A robot carries a roll of stretch film on this spindle and draws film off against a brake. Heights are from the carriage's seat.
- Fixed axle: 30 mm up to 122, then 16 mm up to 192, with an M16 thread from 156. Two bushes, 34 mm outside and 30 long, run on it.
- Brake: a friction ring, 96 × 126 mm and 3 thick, lies on the seat. A 48 mm washer at 125, a spring and a 24 mm hexagon nut press the spindle down with 210 N.
- Roll: 4.4 kg, 180 mm across and 230 long, core bore 76 to 77 mm, lower end at 36.
- Two hollow rubber rings, 10 mm thick, hold the core against 5.8 N m; they want 20 to 25% squeeze.
- Used in any attitude. Rolls are changed by hand.
- 1,500 a year.

The spindle rides at the end of a long tool, so it should be light: aluminium, turned all over. Hard anodising protects it from the friction ring and the cores.

At the bottom a flange of 130 mm covers the whole friction ring. Its top, at 36 mm, is the shelf for the roll. Above it the body is 75 mm, so even the smallest core clears it by 1 mm.

The squeeze sets the grooves. With a root of 61 mm, a 76 mm core leaves 7.5 mm for the 10 mm ring and a 77 mm core leaves 8, so 25 to 20%. The grooves are 11 mm wide, at 90 and 180 mm, far enough apart to keep the roll straight.

Inside, a 34 mm bore holds the bushes up to 125 mm. There it steps out to 52 mm, which makes the floor for the washer and leaves room for a socket on the nut. The wall at the upper groove is still 4.5 mm.

The part in build123d (millimetres):

```python
"""Roll spindle."""

import math
from build123d import *

ROD_BUSH = (30, 34, 30)
ROLL_CORE = 76
CUT = Mode.SUBTRACT


def outline(points):
    """A polygon; a third number rounds that corner."""
    corners = []
    for before, here, after in zip([points[-1], *points], points, [*points[1:], points[0]]):
        tip, radius = Vector(*here[:2]), here[2] if len(here) > 2 else 0
        a, b = (Vector(*before[:2]) - tip).normalized(), (Vector(*after[:2]) - tip).normalized()
        half = math.radians(a.get_angle(b)) / 2
        reach = radius and radius / math.tan(half)
        corners.append([tip + a * reach, tip + (a + b).normalized() * (radius / math.sin(half) - radius), tip + b * reach] if radius else [tip])
    return closed(corners)


def closed(corners):
    edges = []
    for corner, following in zip(corners, [*corners[1:], corners[0]]):
        if len(corner) == 3:
            edges.append(Edge.make_three_point_arc(*corner))
        edges.append(Edge.make_line(corner[-1], following[0]))
    face = Face(Wire(edges))
    return face if face.normal_at().Z > 0 else -face


def stepped(outside, inside=(), edge=0.5):
    """The half section of a turned piece from steps (diameter, from, to), with a lead-in at each end."""
    def run(steps, way):
        points = [(d / 2, z) for d, *span in steps for z in span]
        (r0, z0), (r1, z1) = points[0], points[-1]
        return [(r0 + way * edge, z0), (r0, z0 + edge), *points[1:-1], (r1, z1 - edge), (r1 + way * edge, z1)] if edge else points
    return run(outside, -1) + (run(inside, 1)[::-1] if inside else [(0, outside[-1][2]), (0, outside[0][1])])


def tube(bore, outside, z0, z1, edge=0.5):
    return stepped([(outside, z0, z1)], [(bore, z0, z1)], edge)


def turned(section, plane=Plane.XY, mode=Mode.ADD):
    revolve(plane.location * (Plane.XZ * outline(section)), Axis(plane.origin, plane.z_dir), mode=mode)


LINING, ROLL_Z, SPINDLE_FLOOR, SPINDLE_TOP = (96, 126, 3), 36, 125, 200
GRIP_ROOT = 61
GRIP_WIDTH = 11
GRIP_ZS = (90, 180)
SPINDLE = stepped([(130, LINING[2], ROLL_Z), (ROLL_CORE - 1, ROLL_Z, SPINDLE_TOP)], [(ROD_BUSH[1], LINING[2], SPINDLE_FLOOR), (52, SPINDLE_FLOOR, SPINDLE_TOP)], 1.5)

with BuildPart() as spindle:
    turned(SPINDLE)
    for z in GRIP_ZS:
        turned(tube(GRIP_ROOT, ROLL_CORE, z - GRIP_WIDTH / 2, z + GRIP_WIDTH / 2, 0), mode=CUT)

result = spindle.part
```
